Above the cross beam of a pipetting robot, the hood's front needs a dark trim that closes the gap round the head's upper guide. Heights are from the centreline of that guide's rail, which is 400 mm long. The trim fits a white frame, 6 mm thick, whose opening is 440 mm wide and ends 66 mm up with 36 mm corners; a cover sheet below ends 11 mm under the rail. Behind it stand the front edges of two legs, flush with the frame's back, from 208.5 to 218 mm either side of the middle and up to 51 mm high. The head's plate slides past 7 mm in front of these edges; its guide carriage reaches 10 mm up, and a cable arm, 5.5 mm thick and centred 12.5 mm up, passes back into the hood. Staff wipe the front each day with 70% ethanol. Annual quantity: 150.

The trim is an upside-down U, because the head's carriage and cable arm pass through its middle all along the rail. I mill it from ABS: it is flat at the back, and all its detail is reached from the front.

- **Thickness:** 5 mm, which leaves 2 mm to the moving head plate and sets the face 1 mm behind the frame's.
- **Opening:** 412 mm wide, 6 mm past each end of the rail, and 18 mm up. The cable arm's top is at 15.25 mm, so it passes with 2.75 mm to spare. The 10 mm corners suit a router.
- **Side limbs:** 13.7 mm wide, enough to cover the legs' 9.5 mm edges. They are glued there, so no screw shows.
- **Outside:** 439.4 mm wide, 0.3 mm clear of the frame on each side, and 0.5 mm above the cover sheet. The top edge is 65.7 mm up, which leaves 0.3 mm there too; at 66 mm, just where the frame's opening ends, it would have no gap.
- **Grooves:** seven across the upper band, 3 mm high and 1.5 mm deep, with 3.5 mm left behind them.

The model, in CadQuery:

```python
"""Fascia. The centreline of the upper guide's rail is at z = 479, the legs' front edges are at y = 639, and the front faces -y."""

import cadquery as cq

LEG_Y = (639, 714)
HOOD_X = 231
BEZEL_Y = 633
FACE_X = 220
FACE_Z = (351, 468)
FASCIA_TOP = 545
SLOT_X = 206
SLOT_TOP = 497

front, low = BEZEL_Y + 1, FACE_Z[1] + 0.5
thickness = LEG_Y[0] - front


def arch(x, low, top, radius):
    return (
        cq.Workplane("XY", origin=(0, front, low))
        .box(2 * x, thickness, top - low, centered=(True, False, False))
        .edges("|Y and >Z")
        .fillet(radius)
    )


# 0.3 clear of the frame's opening at the sides and the top
fascia = arch(FACE_X - 0.3, low, FASCIA_TOP - 0.3, 36)

for z in range(SLOT_TOP + 4, FASCIA_TOP - 4, 6):
    groove = cq.Workplane("XY", origin=(0, front, z)).box(
        2 * HOOD_X, 1.5, 3, centered=(True, False, False)
    )
    fascia = fascia.cut(groove)

result = fascia.cut(arch(SLOT_X, 0, SLOT_TOP, 10))
```
